One shaft carries the motor's rotor and all five impellers of a water pump: 3.5 N m at 2,760 rpm, thrust toward the pump. Positions in mm from the motor-side face of the front bearing, plus toward the pump:

| Neighbour | Bore | From, to |
|---|---|---|
| Fan | 14, flats 12 apart | -179.5, -167 |
| Bearing 6202 | 15 | -157, -146 |
| Rotor core | 20 | -125, -25 |
| Bearing 6203 | 17 | 0, 12 |
| Rubber slinger | 14 | 18.5, 20.5 |
| Seal with rubber bellows | 15 | 33, 59 |
| Two washers | 12.15 | 59, 64 |
| Five plastic impellers | 12, flats 10 apart | 64, 189 |

The impeller hubs are clamped endwise and may be squeezed by 0.5 mm in all, no more. A spanner must hold the shaft meanwhile, before the fan is on. Later, a screwdriver through the fan cowl must free a stuck seal. The cowl's end wall is at -194.7. The pump end runs in water. 20,000 a year.

Everything slides on from one end or the other, so the diameters step down both ways from a 22 mm collar. The collar is 25 mm long; the rotor core stops on one face and the front bearing on the other, where it passes on the thrust. The shaft is turned from 304, since one end is wet, and then ground.

The seats are 20.04 mm for the core and 17.01 and 15.01 mm for the bearings, each with a 1 mm lead-in. Behind the core's seat the shaft is 19.4 mm, so the core passes freely until it reaches its seat. A 2 mm taper leads the seal's rubber on.

Two milled flats drive the impellers. Taken as a 10 mm round, that section sees 16 × 3,500 / (π × 10³) = 18 MPa. The 12 mm part ends 0.5 mm short of the hubs, at an M8 thread, so the nut's washer meets steel before the plastic is crushed.

The fan's flats also take the spanner. A circlip groove holds the fan, and a slot 1.6 mm wide in the end takes the screwdriver.

CAD program (CadQuery, mm):

```python
"""Shaft. z runs toward the pump; the front bearing's motor-side face lies at z = -42."""

import cadquery as cq

STAGES = 5
STAGE_L = 25
STACK_X = 22
STACK_END = STACK_X + STAGES * STAGE_L
FRAME_FRONT = -42
CORE_X = -167
CORE_L = 100
CORE_END = CORE_X + CORE_L
FRONT_BEARING, REAR_BEARING = (17, 40, 12), (15, 35, 11)  # ISO 15 sizes 6203 and 6202
REAR_SHOULDER = -188
WAVE_H = 1.7
FAN_X = -209
SHAFT_END = -225
BODY_D, COLLAR_D, SEAL_D, DRIVE_D, DRIVE_AF, TAIL_D, TAIL_AF, TAIL_SLOT = 20, 22, 15, 12, 10, 14, 12, (1.6, 2)
FAN_HUB, GROOVE_D, GROOVE_W = 12.5, 13.4, 1.1  # groove for a DIN 471 circlip 14 x 1
DRIVE_X, THREAD_X, SHAFT_TIP = STACK_X - 5, STACK_END - 0.5, STACK_END + 15  # the shoulder stops the nut before the hubs are crushed
REAR_SEAT = REAR_SHOULDER - REAR_BEARING[2] - WAVE_H

SHAFT_STEPS = [(TAIL_D, SHAFT_END), (REAR_BEARING[0] + 0.01, REAR_SEAT + 0.7), (BODY_D - 0.6, REAR_SHOULDER), (BODY_D + 0.04, CORE_X - 2), (COLLAR_D, CORE_END),
               (FRONT_BEARING[0] + 0.01, FRAME_FRONT), (SEAL_D, FRAME_FRONT + 13), (DRIVE_D, DRIVE_X), (8, THREAD_X), (0, SHAFT_TIP)]  # diameter, and where it begins
SHAFT_LEADS = [(*SHAFT_STEPS[1], 1), (*SHAFT_STEPS[3], 1), (SHAFT_STEPS[5][0], SHAFT_STEPS[6][1], -1), (SEAL_D, DRIVE_X, -2)]  # seat, its edge, the lead-in's length
LEAD_SLOPE = 0.3
SHAFT_FLATS = [(DRIVE_AF, THREAD_X + 4, STACK_X), (TAIL_AF, SHAFT_END - 4, FAN_X)]  # across the flats, open end, run-out

shaft = cq.Workplane("XY")
for (d, start), (_, end) in zip(SHAFT_STEPS, SHAFT_STEPS[1:]):
    shaft = shaft.union(cq.Workplane("XY", origin=(0, 0, start)).circle(d / 2).extrude(end - start))
shaft = shaft.faces("<Z or >Z").edges().chamfer(0.8)

for d, edge, length in SHAFT_LEADS:
    lead = (
        cq.Workplane("XZ")
        .polyline([
            (d / 2 - LEAD_SLOPE * abs(length), edge),
            (d / 2 + 1, edge),
            (d / 2 + LEAD_SLOPE * abs(length), edge + 2 * length),
        ])
        .close()
        .revolve(360, (0, 0, 0), (0, 1, 0))
    )
    shaft = shaft.cut(lead)

# a screwdriver frees a stuck seal
shaft = shaft.cut(cq.Workplane("XY", origin=(0, 0, SHAFT_END)).rect(BODY_D, TAIL_SLOT[0]).extrude(TAIL_SLOT[1]))

groove = (
    cq.Workplane("XY", origin=(0, 0, FAN_X - FAN_HUB - GROOVE_W))
    .circle(BODY_D / 2)
    .circle(GROOVE_D / 2)
    .extrude(GROOVE_W)
)
shaft = shaft.cut(groove)

for side in (1, -1):
    for across, start, end in SHAFT_FLATS:
        flat = (
            cq.Workplane("XZ", origin=(side * (across + 6.1) / 2, 0, (start + end) / 2))
            .rect(6.1, abs(end - start) + 6)
            .extrude(10, both=True)
            .edges("|Y")
            .fillet(3)
        )
        shaft = shaft.cut(flat)

result = shaft
```
